- A soft facing for the end wall of a sheet metal lid on an outdoor robot, to take knocks and spare the paint.
- Datum: the middle of the wall's lower edge.
- The wall is flat for 262 mm to each side and from 0 to 26 mm up; beyond that it ends or bends away.
- Two M5 button head screws hold the lid through this wall, at 60 mm left and right and 14 mm up. Their heads are 9.5 mm across and 2.75 mm high, sit on the metal, and must stay reachable with the facing in place.
- On the lid's front wall, a mast socket 25 mm wide stands 4.5 mm off the metal, at the middle and over the wall's full height. The same facing serves both end walls.
- Sun, rain and grass clippings; no load beyond knocks.
- Two per machine, 40 a year.

EPDM stands sun and rain, and a flat strip cut by laser from sheet needs no mould for 40 pieces a year.

The strip is 508 × 21 mm. Set 1 mm above the wall's lower edge, it ends at 22 mm, so it stays 4 mm short of the bend and about 8 mm short of each end. All of its back then lies on flat metal, where glue holds.

Its 3 mm thickness is just more than the 2.75 mm screw heads, so a knock meets rubber first, and it leaves 1.5 mm to the mast socket. Two 12 mm holes leave 1.25 mm round each head. They lie 13 mm above the strip's own lower edge, which puts them at 14 mm on the wall. The corners have a 1 mm radius.

The model, in build123d:

```python
"""Lid end strip.

The origin lies in the glued face, at the middle of the strip's own lower edge: 1 mm above the wall's lower edge.
+y points up the wall and +z away from it.
"""

from build123d import *

Z = Vector(0, 0, 1)
RIGHT, LEFT = SIDES = (-1, 1)
LID_X = 263
TAB_X = 60
TAB_HOLE = 14
STRIP_T, STRIP_H, STRIP_END = 3, 21, 9
DOWN = (Align.CENTER, Align.CENTER, Align.MAX)
CUT = Mode.SUBTRACT


def spot(at, way=Z, x=None):
    """A place whose z axis points along way."""
    return Location(Plane(Vector(at), x_dir=x, z_dir=way))


def holes(d, points, way=Z, depth=None):
    """Holes that enter from the side way; without a depth they go through."""
    with Locations(*[spot(p, way) for p in points]):
        Cylinder(d / 2, depth or 1500, align=DOWN if depth else Align.CENTER, mode=CUT)


def block(size, at, r=0, mode=Mode.ADD):
    """A block that stands on at, with its upright edges rounded."""
    with BuildSketch(Plane(Vector(at))) as base:
        RectangleRounded(*size[:2], r) if r else Rectangle(*size[:2])
    extrude(base.sketch, amount=size[2], mode=mode)


with BuildPart() as strip:
    block((2 * (LID_X - STRIP_END), STRIP_H, STRIP_T), (0, STRIP_H / 2, 0), 1)
    holes(12, [(s * TAB_X, TAB_HOLE - 1) for s in SIDES])

result = strip.part
```
